- The turning base of a robot arm; carries the shoulder drive. 200 a year, indoors, dust and mist.
- Datum: centre of the base reducer's output face; x rear, y to the arm, z up.
- Base output: Ø105; six M10 on Ø72 at 0, ±30, 180 and 180±30°; 8 mm dowel on Ø80 at 90°.
- Shoulder axis: along y at x −50, z 113.
- Shoulder reducer on y = 67: pilot 124 × 10, flange 145, sixteen M6 on 133; its Ø96 rear reaches 13 behind.
- Motor on y = 30, facing −y: pilot 70, four M6 on 90.
- Between them the reducer's Ø30 input hub, with a lip seal 30 × 42 × 7 at y 42 to 49.
- Arm's buffers, Ø25 × 15, M6: 88 from the shoulder axis at y = 100. A 30 wide lug hits them 111.5° forward and 71.5° back, with 13 kN.
- Base stop lug on y = 92, z 12: M10 at x ±11, 12 mm dowels at ±30; 20 kN sideways.
- Conduit bracket, 44 wide, on z = 22 from x 46 rearward: two M6 at x 54, y ±10.
- The base reducer's grease comes out at the middle of its output, under an M8 × 1 plug.
- Shoulder's zero: a 3 mm blade enters a notch in the barrel's mouth, straight above the axis, and one in the arm's lug.
- Greased with the motor on; lifted by an M10 eye.

Both shoulder seats must line up and the blows must reach the base, so I make one piece. At 200 a year a die doesn't pay; A356 is sand-cast, hardened to T6, and milled on its seats.

The barrel is R 79 round a room of Ø104. That leaves 27 mm of metal, enough for the M6 circle and for grease threads in its side, clear of the motor. The eye's thread is on top.

The foot keeps 14 mm under the M10 heads, which sit in pockets open to a hex key from above. It sweeps up into the upright at R 40. A rib 90 wide and 33 high carries the base stop lug.

Each buffer stands on a cast boss. A web sweeps its struck side into the barrel at R 20, because a sharp root there would gather the stress. At 13 kN I estimate 130 MPa in the sweep and 160 at one point of the buffer's seat, against a yield of 165; this is to be tested.

The part in CadQuery (millimetres):

```python
"""Turret."""

import math
import cadquery as cq

J2_X, J2_Z = -50, 420  # shoulder axis (J2), from the base axis (J1) and the underside of the robot's foot, which is 307 under the datum
J2_RANGE = (110, 70)
OVERRUN = 1.5  # the buffers touch this many degrees past the range
NOTCH_W, NOTCH_DEPTH = 3, 2  # a 3 gauge blade enters the two notches of a joint at its zero
PITCH = {6: 1, 8: 1.25, 10: 1.5}
CLEAR = {10: 11}
TIGHT = 0.02  # a dowel's hole or a bearing's journal grips by this much, and a dowel's other hole is this much over
LEAD = 0.5  # lead-in chamfer
DRAFT = 2
LUG_BLEND = 3  # at the roots of the stops' cast lugs, bosses and rib

MOTOR_PILOT, MOTOR_PCD, MOTOR_SCREW = 70, 90, 6
MOTOR_PILOT_L = 3
RV_PCD = 133
RV_COUNT = 16
RV_PILOT = 124
RV_PILOT_L = 10
RV_OUT_D = 105
RV_OUT_Z = 45
RV_RECESS = 2
RV_OUT_PCD, RV_OUT_ANGLES, RV_OUT_GRIP = 72, (-30, 0, 30, 150, 180, 210), 14
RV_DOWEL, RV_DOWEL_PCD, RV_WASHER = (8, 16), 80, (10.5, 18, 1.6)  # the washers are hardened
RV_SEAL, RV_SEAL_Z, RV_SEAL_LAND = (42, 7), -25, 36
RV_SINK_D = 146  # counterbore for the flange
J1_Z = 262  # seat of the J1 reducer
STOP_DOWEL = (12, 32)
TURRET_Z = J1_Z + RV_OUT_Z
TURRET_R, TURRET_FOOT_T, TURRET_FOOT_EDGE, TURRET_SINK = 66, 24, 7, 36
BARREL_R, BARREL_Y, BARREL_PARTING, BARREL_EDGE = 79, (28, 87), 50, 15
TURRET_CORNERS = [(-53, 0, 16), (54, 0, 16), (44, 48, 26)]  # centre and radius of the upright's lower corners
TURRET_SWEEP, UPRIGHT_Y, BARREL_FLARE = (40, 40, -4), 66, 18  # blend from foot to upright: radius, angle, start
J2_Y, J2_MOTOR_Y, J2_MOTOR_SEAT, J2_ROOM_D, J2_ROOM_Y = 67, 30, 108, 104, 51
J2_PHASE, J2_GREASE_ANGLES, EYE_Y, EYE_SPOT = 11.25, (67.5, 202.5), 44, (25, 3)  # vent and inlet in the barrel's side; seat of a DIN 580 M10 lifting eye
J1_RIB = (90, 33, 8)
J1_LUG_Y = (92, 124)
J1_LUG_HEAD = (80, 28)
J1_LUG_SCREW_X = 11
J1_LUG_DOWEL_X = 30
J2_STOP_R, J2_STOP_Y = 88, 100  # of the buffers, from the joint's axis and along it
J2_STOP_LUG = 30  # its thickness
J2_BUFFER = (25, 15, 6)  # diameter, length and thread
J2_STOP_ENDS = (90 + J2_RANGE[0] + OVERRUN, 90 - J2_RANGE[1] - OVERRUN)  # where the lug points when it touches, anticlockwise from +x as seen from the near side
J2_BOSS = ((66, 26, 0), (107, 26, 5), (100, 54, 10), (38, 66, 0))  # its corners: along the lug, across it, and radius
J2_BOSS_NEAR, J2_RIM_D = 42, 162
J2_BOSS_WEB = ((66, 2, 0), (78, 2, 0), (79, 24, 20), (102, 27, 0), (102, 35, 0), (66, 35, 0))  # sweeps a boss's struck side into the barrel
BRACKET_X = (46, 80)
BRACKET_W = 44
BRACKET_Z = 22
BRACKET_SCREWS = (54, 10)
BRACKET_PAD_R = 8.5
GREASE_PLUG = (8, 1, 8)  # DIN 906: thread, pitch and length


def pos(x, y, z):
    return cq.Location((x, y, z))


def turn(axis, angle):
    return cq.Location((0, 0, 0), axis, angle)


X, Y, Z = (1, 0, 0), (0, 1, 0), (0, 0, 1)
UP, DOWN, FAR, NEAR = cq.Location(), turn(X, 180), turn(X, -90), turn(X, 90)


def lift(z):
    return pos(0, 0, z)


def spaced(count, first=0):
    return [first + 360 * k / count for k in range(count)]


def ring(place, pcd, angles):
    return [place * turn(Z, a) * pos(pcd / 2, 0, 0) for a in angles]


def radial(z, r, angles):
    return [turn(Z, a) * pos(r, 0, z) * turn(Y, 90) for a in angles]


def turned(outline, place=UP):
    """Revolves an (r, z) outline about the z of place."""
    return cq.Workplane("XZ").polyline(outline).close().revolve(360, (0, 0, 0), (0, 1, 0)).val().moved(place)


def drilled(places, *steps, point=0):
    """Like holes. Each place lies at a mouth, with its z out of the metal. steps: diameter, and depth from the mouth."""
    outline, top = [(0, 0)], 0
    for d, depth in steps:
        outline += [(d / 2, -top), (d / 2, -depth)]
        top = depth
    outline.append((0, -top - point))
    return cq.Workplane().newObject([turned(outline, place) for place in places])


def tapped(places, d, depth, fine=0):
    """fine: the pitch, if it isn't the coarse one"""
    pitch = fine or PITCH[d]
    return drilled(places, (d, depth), (round(d - pitch + 0.001, 1), depth + 2 * pitch))


def reamed(places, d, depth):
    return drilled(places, (d, depth), (round(d - 0.2, 1), depth + 0.6))


def bore(d, z0, z1, place=UP):
    return cq.Workplane(origin=(0, 0, z0)).circle(d / 2).extrude(z1 - z0).val().moved(place)


def seat(d, depth, place, lead=LEAD):
    """A bore with a lead-in, from the face at place down."""
    return turned([(0, -depth), (d / 2, -depth), (d / 2, -lead), (d / 2 + lead, 0), (0, 0)], place)


def notch(place, length, depth=NOTCH_DEPTH):
    """A zero notch. Its place lies in the face, with z out of the metal, and it runs along x."""
    return cq.Workplane().center(length / 2, 0).slot2D(length + NOTCH_W, NOTCH_W).extrude(-depth).val().moved(place)


def rounded(outline):
    """A wire through (u, v, radius) corners."""
    face = cq.Face.makeFromWires(cq.Wire.makePolygon([cq.Vector(u, v, 0) for u, v, _ in outline], close=True))
    for u, v, radius in outline:
        if radius:
            corner = min(face.Vertices(), key=lambda vertex: (vertex.Center() - cq.Vector(u, v, 0)).Length)
            face = face.fillet2D(radius, [corner])
    return face.outerWire()


def belted(circles):
    """The wire of a band round (u, v, radius) circles, which are listed anticlockwise."""
    def normal(a, b):
        return math.atan2(b[1] - a[1], b[0] - a[0]) - math.acos((a[2] - b[2]) / math.dist(a[:2], b[:2]))

    def rim(circle, angle):
        return cq.Vector(circle[0] + circle[2] * math.cos(angle), circle[1] + circle[2] * math.sin(angle), 0)

    edges = []
    for before, here, after in zip(circles[-1:] + circles[:-1], circles, circles[1:] + circles[:1]):
        start, end = normal(before, here), normal(here, after)
        edges.append(cq.Edge.makeThreePointArc(rim(here, start), rim(here, start + (end - start) % math.tau / 2), rim(here, end)))
        edges.append(cq.Edge.makeLine(rim(here, end), rim(after, end)))
    return cq.Wire.assembleEdges(edges)


SLOPE = math.tan(math.radians(DRAFT))
PARTING = pos(0, BARREL_PARTING, 0) * NEAR  # side view: u is x, v is z, and it looks to the near side


def drafted(outline, y):
    """Draws an outline out from the parting plane to y, with draft."""
    height = BARREL_PARTING - y
    tip = outline.offset2D(-abs(height) * SLOPE, "intersection")[0].moved(lift(height))
    return cq.Solid.makeLoft([outline, tip]).moved(PARTING)


def inside_corners(body):
    """The edges at which two faces meet in a hollow crease."""
    found, solid = [], body.solids().val()
    for edge in solid.Edges():
        middle = edge.positionAt(0.5)
        normals = [face.normalAt(middle).normalized() for face in edge.ancestors(solid, "Face").Faces()]
        if len(normals) == 2 and normals[0].dot(normals[1]) < 0.995 and solid.isInside(middle + (normals[0] - normals[1]).normalized() * 0.3):
            found.append(edge)
    return found


def stop_bosses(boss):
    """The outlines of a stop's two bosses in the parting plane."""
    return [rounded([(u, side * v, radius) for u, v, radius in boss][::side]).moved(pos(J2_X, J2_Z - TURRET_Z, 0) * turn(Z, end))
            for end, side in zip(J2_STOP_ENDS, (1, -1))]


# Length and width of the flat that is milled for a buffer. The boss ends at its edge.
BUFFER_SEAT = (2 * J2_BUFFER[0] + 4, J2_BUFFER[0] + 1)
J2_IN_TURRET = pos(J2_X, 0, J2_Z - TURRET_Z)
J2_SEAT, J2_MOTOR_FACE = J2_IN_TURRET * pos(0, J2_Y, 0) * FAR, J2_IN_TURRET * pos(0, J2_MOTOR_Y, 0) * NEAR
TURRET_GREASE = [J2_IN_TURRET * NEAR * place for place in radial(-BARREL_PARTING, BARREL_R, J2_GREASE_ANGLES)]
SINK_MOUTHS, SINK_ANGLES = lift(RV_OUT_GRIP + TURRET_SINK), [side + angle for side in (0, 180) for angle in range(-30, 31, 15)]  # one pocket for three heads
TURRET_BUFFERS = [J2_IN_TURRET * pos(0, J2_STOP_Y, 0) * NEAR * turn(Z, end) * pos(J2_STOP_R, side * (J2_STOP_LUG / 2 + J2_BUFFER[1]), 0) * turn(X, side * 90)
                  for end, side in zip(J2_STOP_ENDS, (1, -1))]
TURRET_SPOT = J2_IN_TURRET * pos(0, EYE_Y, BARREL_R)
BARREL_MOUTH = J2_SEAT * lift(BARREL_Y[1] - J2_Y)
J2_BOSS_Y = J2_STOP_Y + BUFFER_SEAT[1] / 2
J1_LUG_SEAT = pos(0, J1_LUG_Y[0], J1_LUG_HEAD[1] / 2 - RV_RECESS) * FAR


def turret_foot():
    """Round in front of the upright, and sweeping up into it."""
    radius, angle, start = TURRET_SWEEP

    def blend(degrees):
        a, b = math.radians(DRAFT), math.radians(DRAFT + degrees)
        return start + radius * (math.sin(b) - math.sin(a)), TURRET_FOOT_T + radius * (math.cos(a) - math.cos(b))

    end, climb = blend(angle), math.radians(DRAFT + angle)
    rise = (end[0] + 80 * math.cos(climb), end[1] + 80 * math.sin(climb))
    side = (
        cq.Workplane("YZ")
        .moveTo(-2 * TURRET_R, TURRET_FOOT_T - SLOPE * (2 * TURRET_R + start))
        .lineTo(start, TURRET_FOOT_T)
        .threePointArc(blend(angle / 2), end)
        .lineTo(*rise)
        .lineTo(rise[0], -20)
        .lineTo(-2 * TURRET_R, -20)
        .close()
        .extrude(2 * TURRET_R, both=True)
    )
    behind = cq.Workplane("XZ", origin=(0, BARREL_PARTING, 0)).rect(600, 600).extrude(-200)
    return (
        cq.Workplane()
        .add(belted([(0, 0, TURRET_R), (0, 2 * TURRET_R, TURRET_R * (1 + 2 * SLOPE))]))
        .toPending()
        .extrude(6 * TURRET_FOOT_T)
        .translate((0, 0, -16))
        .intersect(side)
        .edges()
        .filter(lambda e: e.BoundingBox().zmin > 0 and e.BoundingBox().ylen > 1)
        .fillet(TURRET_FOOT_EDGE)
        .cut(behind)
    )


def turret_skin():
    near, far = BARREL_Y
    outline = belted([*TURRET_CORNERS, (J2_X, J2_Z - TURRET_Z, BARREL_R)])
    waist = (
        cq.Workplane()
        .add(rounded([(BARREL_R, far + 5, 0), (BARREL_R + 1, UPRIGHT_Y, BARREL_FLARE), (3 * BARREL_R, UPRIGHT_Y, 0), (3 * BARREL_R, far + 5, 0)]))
        .toPending()
        .revolve(360, (0, 0, 0), (0, 1, 0))
        .val()
        .moved(J2_IN_TURRET * turn(Y, -90))
    )
    under = cq.Workplane(origin=(0, 0, -RV_RECESS)).rect(800, 800).extrude(-200)

    skin = (
        cq.Workplane(obj=drafted(outline, near))
        .faces("<Y")
        .edges()
        .fillet(BARREL_EDGE)
        .union(drafted(outline, far))
        .cut(waist)  # the upright is thinner than the barrel
        .union(turret_foot())
        .cut(under)
    )
    skin = skin.newObject(inside_corners(skin)).fillet(5)

    width, height, radius = J1_RIB
    rib = rounded([(u * width / 2, v * height - RV_RECESS, radius) for u, v in ((-1, -1), (1, -1), (1, 1), (-1, 1))])
    skin = skin.union(drafted(rib, J1_LUG_Y[0])).cut(under)
    skin = skin.newObject(inside_corners(skin)).fillet(LUG_BLEND)

    for boss in stop_bosses(J2_BOSS):
        for y in (J2_BOSS_NEAR, J2_BOSS_Y):
            skin = skin.union(drafted(boss, y))
    roots = [e for e in inside_corners(skin) if e.BoundingBox().zmin > TURRET_FOOT_T and e.positionAt(0.5).y > J2_BOSS_NEAR - 1]
    skin = skin.newObject(roots).fillet(LUG_BLEND)
    for web in stop_bosses(J2_BOSS_WEB):
        for y in (J2_BOSS_NEAR, far):
            skin = skin.union(drafted(web, y))
    return skin


bracket_pad = (
    cq.Workplane(origin=(BRACKET_X[0] - 1 + 30, 0, BRACKET_Z))
    .rect(60, BRACKET_W + 2)
    .extrude(16)
    .edges("|Z")
    .fillet(BRACKET_PAD_R)
)

turret = turret_skin()
turret = turret.cut(seat(RV_OUT_D, RV_RECESS, lift(-RV_RECESS) * DOWN))
turret = turret.cut(bore(J2_RIM_D, 0, J2_BOSS_Y - BARREL_Y[1], BARREL_MOUTH))

# buffers
buffer_flat = cq.Workplane().rect(*BUFFER_SEAT).extrude(J2_BUFFER[1] / 2).val()
for place in TURRET_BUFFERS:
    turret = turret.cut(buffer_flat.moved(place))
turret = turret.cut(tapped(TURRET_BUFFERS, J2_BUFFER[2], 2 * J2_BUFFER[2] + 1))

# J2 reducer and motor
turret = (
    turret.cut(seat(RV_SINK_D, BARREL_Y[1] - J2_Y, BARREL_MOUTH))
    .cut(seat(RV_PILOT, RV_PILOT_L + 0.5, J2_SEAT))
    .cut(bore(J2_ROOM_D, J2_ROOM_Y - J2_Y, 0, J2_SEAT))
    .cut(seat(RV_SEAL[0], J2_ROOM_Y - J2_Y - RV_SEAL_Z, J2_SEAT * lift(J2_ROOM_Y - J2_Y)))
    .cut(bore(RV_SEAL_LAND, J2_MOTOR_Y - J2_Y, 0, J2_SEAT))
    .cut(bore(J2_MOTOR_SEAT, 0, J2_MOTOR_Y - BARREL_Y[0], J2_MOTOR_FACE))
    .cut(seat(MOTOR_PILOT, MOTOR_PILOT_L + 0.5, J2_MOTOR_FACE))
    .cut(bracket_pad)
    .cut(tapped(ring(J2_SEAT, RV_PCD, spaced(RV_COUNT, J2_PHASE)), 6, 18))
    .cut(tapped(ring(J2_MOTOR_FACE, MOTOR_PCD, spaced(4, 45)), MOTOR_SCREW, 14))
)

# J2 grease vent and inlet: between the reducer's screws, into the corner of its room
turret = turret.cut(drilled(TURRET_GREASE, (6, BARREL_R - J2_ROOM_D / 2 + 6), point=0.3 * 6))  # with the drill's point
turret = turret.cut(tapped(TURRET_GREASE, GREASE_PLUG[0], 10, GREASE_PLUG[1]))

# J1 output: grease outlet, screws, their heads and the clocking dowel
turret = (
    turret.cut(drilled([lift(RV_OUT_GRIP)], (GREASE_PLUG[0], RV_OUT_GRIP)))
    .cut(drilled(ring(DOWN, RV_OUT_PCD, RV_OUT_ANGLES), (CLEAR[10], RV_OUT_GRIP)))
    .cut(drilled([*ring(SINK_MOUTHS, RV_OUT_PCD, SINK_ANGLES), SINK_MOUTHS], (RV_WASHER[1] + 1, TURRET_SINK)))
    .cut(reamed([ring(UP, RV_DOWEL_PCD, [90])[0] * DOWN], RV_DOWEL[0] - TIGHT, RV_DOWEL[1] / 2))
)

# conduit bracket, lifting eye and J1 lug
turret = (
    turret.cut(tapped([pos(BRACKET_SCREWS[0], side * BRACKET_SCREWS[1], BRACKET_Z) for side in (-1, 1)], 6, 14))
    .cut(drilled([TURRET_SPOT], EYE_SPOT))
    .cut(tapped([TURRET_SPOT * lift(-EYE_SPOT[1])], 10, 18))  # over the centre of mass
    .cut(tapped(ring(J1_LUG_SEAT, 2 * J1_LUG_SCREW_X, (0, 180)), 10, 19))
    .cut(reamed(ring(J1_LUG_SEAT, 2 * J1_LUG_DOWEL_X, (0, 180)), STOP_DOWEL[0] - TIGHT, 20))
)

turret = turret.cut(notch(BARREL_MOUTH * turn(Z, -90) * pos(RV_SINK_D / 2 - 2, 0, 0), BARREL_R - RV_SINK_D / 2 + 4))

result = turret
```
